The front edge of a travelling air table, over which an operator slides paper. The table descends in front of people's feet, so this part also carries two safety devices. Heights are from the table's flat top, in mm.

- Table: 1,352 wide and 35 thick. The top is flat for 827 from the left, then falls at 3° to the right end. The front must be airtight and flush with the top.
- A pressure-sensitive edge, 1,344 long, hangs below on a 16 wide carrier, whose front is flush with this part. Edge and carrier together are 42 high. Five M4 screws at 320 pitch, centred, sit 8 behind the front face. It should touch an obstacle about 100 before the table's floor does.
- A light grid, 1,280 long, lies behind, between −38 and −54. Three M4 screws at 600 pitch, the middle one 652 from the left, at −48. Its front must be protected.

100 a year.

Paper crosses the top edge, so its outline copies the table: straight for 827 mm, then falling 27.5 mm to the right end. The edge is broken by 0.3 mm to avoid cutting sheets or hands.

The lower edge lies 100 mm below the top. That hides the light grid and puts the pressure-sensitive edge well beneath the table's floor, at 35 mm: its tip, at 142 mm, touches an obstacle 107 mm before the floor does.

Thickness follows from the threads. The five M4 holes in the lower edge sit 8 mm behind the front, leaving 2 mm of steel behind each in a 12 mm plate. The light grid's threads are 7 mm deep and blind, so no hole shows on the front.

It is laser-cut from S235, drilled and tapped, then welded to the table, which seals the air box. Once it is welded, no drill can reach the light grid's holes, 13 mm below the table's floor. A folded sheet would need added blocks for the edge threads.

The model, in CadQuery:

```python
"""Fascia. Lies on its back face, z = 0, with its front at z = 12. y runs up, from 0 at the table's flat top; x = 0 is 717 from the left end."""

import math
import cadquery as cq


def row(first, pitch, count):
    return [first + k * pitch for k in range(count)]


def centred(pitch, count, middle=0):
    return row(middle - pitch * (count - 1) / 2, pitch, count)


def grid(xs, ys):
    return [(x, y) for x in xs for y in ys]


PITCH = {3: 0.5, 4: 0.7, 5: 0.8, 6: 1, 8: 1.25, 10: 1.5, 12: 1.75, 16: 2}
TAP_DRILL = {3: 2.5, 4: 3.3, 5: 4.2, 6: 5, 8: 6.8, 10: 8.5, 12: 10.2, 16: 14}
EDGE_BREAK = 0.3  # pieces too large for the tumbler have their cut edges brushed back by hand
TABLE_Z = 672
TABLE_LEFT = -717
TABLE_RIGHT = 635
FASCIA_T = 12
FASCIA_H = 100
SLOPE_X = 110
SLOPE = 3
FALL = math.tan(math.radians(SLOPE))
FRONT_EDGE_SCREWS = centred(320, 5)
TABLE_MIDDLE = (TABLE_LEFT + TABLE_RIGHT) / 2
GRID_X = -65
GRID_Z = 626
GRID_SCREWS = grid(centred(600, 3), [-2])

fascia = (
    cq.Workplane("XY")
    .polyline([
        (TABLE_LEFT, -FASCIA_H),
        (TABLE_RIGHT, -FASCIA_H),
        (TABLE_RIGHT, -(TABLE_RIGHT - SLOPE_X) * FALL),
        (SLOPE_X, 0),
        (TABLE_LEFT, 0),
    ])
    .close()
    .extrude(FASCIA_T)
    .faces("|Z")
    .edges()
    .chamfer(EDGE_BREAK)
)


def tap(m, plane, places, depth):
    """A blind thread, with its tap drill three pitches deeper."""
    thread = plane.pushPoints(places).circle(m / 2).extrude(depth)
    core = plane.pushPoints(places).circle(TAP_DRILL[m] / 2).extrude(depth + math.copysign(3 * PITCH[m], depth))
    return thread.union(core)


front_edge = cq.Workplane("XZ", origin=(TABLE_MIDDLE, -FASCIA_H, 0))
back = cq.Workplane("XY", origin=(GRID_X, GRID_Z - TABLE_Z, 0))

fascia = fascia.cut(tap(4, front_edge, [(x, FASCIA_T / 2 - 2) for x in FRONT_EDGE_SCREWS], -10))
fascia = fascia.cut(tap(4, back, GRID_SCREWS, 7))

result = fascia
```
